Last pinion of a servo's train, and the most heavily loaded. It runs loose on a fixed 2 mm m6 pin at about 300 rpm. With z = 0 at its lower end, it drives a 42-tooth wheel at 3.23:1: module 0.4, 20 degrees, shift -0.02, 11.2 mm away, teeth at z 0 to 4.0. A steel wheel that brings the torque goes on from above: its underside is at z 4.4, its hub is 1.9 mm thick, and its hole can be broached to suit you. A brass thrust washer lies on top at z 6.3, and another gear ends just below at z -0.05. At a stall you take in 1.15 N m and push the 42-tooth wheel with 401 N. Clearance on the pin counts toward backlash; aim for 0.02 mm. Greased, 100,000 a year.

With 401 N on one or two teeth, hardness decides the material: 420 stainless, hardened to 54 HRC after hobbing. The ratio gives 13 teeth. A shift of 0.55 thickens their roots and leaves 1.3 mm of steel round the 2.02 mm bore. I still estimate about 860 MPa at the root in a stall, which leaves nothing for shocks and has to be tested.

The pinion is hobbed along its full 6.3 mm. The top 1.9 mm is turned down from 6.44 to 5.7 mm, and the wheel is pressed over those shortened teeth onto a shoulder 0.37 mm wide. The flanks carry the torque: 1.15 N m / 2.65 mm = 434 N over 13 flanks of 0.64 mm² after the lead-ins, or 52 MPa if they share it. The end is flush with the hub, so the washer lies flat.

The model, in CadQuery:

```python
"""Pinion 3."""

import math
import cadquery as cq

OUTPUT_SPACING = 11.2
STAGE_4 = (0.4, 13, 42, OUTPUT_SPACING, 0.55, 0.02)
PRESSURE_ANGLE = 20
FACE_GAP = 0.5
CENTRE_PLAY = 0.02
CENTRE_PIN_D = 2
CENTRE_BORE = CENTRE_PIN_D + CENTRE_PLAY
END_CHAMFER = 0.2
BORE_CHAMFER = 0.15
WHEEL_1_Z = 23.1
WHEEL_1_T = 1
WHEEL_2_Z = WHEEL_1_Z + WHEEL_1_T + FACE_GAP
WHEEL_2_T = 1.3
PINION_3_Z, PINION_3_STUB_D = WHEEL_2_Z + WHEEL_2_T + FACE_GAP, 5.7
WHEEL_3_Z = 30.8
WHEEL_3_T = 2.4
DISH_H = 0.5
WASHER_Z = WHEEL_3_Z + WHEEL_3_T - DISH_H
PINION_3_L = WASHER_Z - PINION_3_Z


def polar(r, degrees):
    return r * math.cos(math.radians(degrees)), r * math.sin(math.radians(degrees))


def involute(angle):
    return math.tan(angle) - angle


def pinion_of(stage):
    """Module, teeth, shift and thinning."""
    return stage[0], stage[1], stage[4], 0


def tip_radius(gear):
    module, teeth, shift, _ = gear
    return module * (teeth / 2 + 1 + shift)


def root_radius(gear):
    return tip_radius(gear) - 2.25 * gear[0]


def half_tooth(r, gear, angle=PRESSURE_ANGLE):
    """Half the angle that an involute tooth spans at radius r, in degrees."""
    module, teeth, shift, thinning = gear
    alpha = math.radians(angle)
    roll = math.acos(min(module * teeth / 2 * math.cos(alpha) / r, 1))
    at_pitch = (math.pi / 2 + 2 * shift * math.tan(alpha) - thinning / module) / teeth
    return math.degrees(at_pitch + involute(alpha) - involute(roll))


def gear_outline(gear, angle=PRESSURE_ANGLE):
    """An involute spur gear with a tooth on +x."""
    module, teeth, tip, root = *gear[:2], tip_radius(gear), root_radius(gear)
    start = module * teeth / 2 * math.cos(math.radians(angle))
    middle = (start + tip) / 2
    foot, waist, crest = (half_tooth(r, gear, angle) for r in (start, middle, tip))
    pitch = 360 / teeth
    outline = cq.Workplane("XY").moveTo(*polar(root, -foot))
    for centre in (k * pitch for k in range(teeth)):
        outline = (
            outline.lineTo(*polar(start, centre - foot))
            .threePointArc(polar(middle, centre - waist), polar(tip, centre - crest))
            .threePointArc(polar(tip, centre), polar(tip, centre + crest))
            .threePointArc(polar(middle, centre + waist), polar(start, centre + foot))
            .lineTo(*polar(root, centre + foot))
            .threePointArc(polar(root, centre + pitch / 2), polar(root, centre + pitch - foot))
        )
    return outline.close()


def turned(*points):
    """A half section (r, z) revolved about z."""
    return cq.Workplane("XZ").polyline(points).close().revolve(360, (0, 0), (0, 1))


gear = pinion_of(STAGE_4)
length = PINION_3_L
bore = CENTRE_BORE
stub_d = PINION_3_STUB_D
stub_l = WASHER_Z - WHEEL_3_Z

tip, clear = tip_radius(gear), tip_radius(gear) + END_CHAMFER
blank = turned(
    (bore / 2, BORE_CHAMFER),
    (bore / 2 + BORE_CHAMFER, 0),
    (tip - END_CHAMFER, 0),
    (clear, 2 * END_CHAMFER),
    (clear, length - stub_l),
    (stub_d / 2, length - stub_l),
    (stub_d / 2, length - END_CHAMFER),
    (stub_d / 2 - END_CHAMFER, length),
    (bore / 2 + BORE_CHAMFER, length),
    (bore / 2, length - BORE_CHAMFER),
)

result = gear_outline(gear).extrude(length).intersect(blank)
```
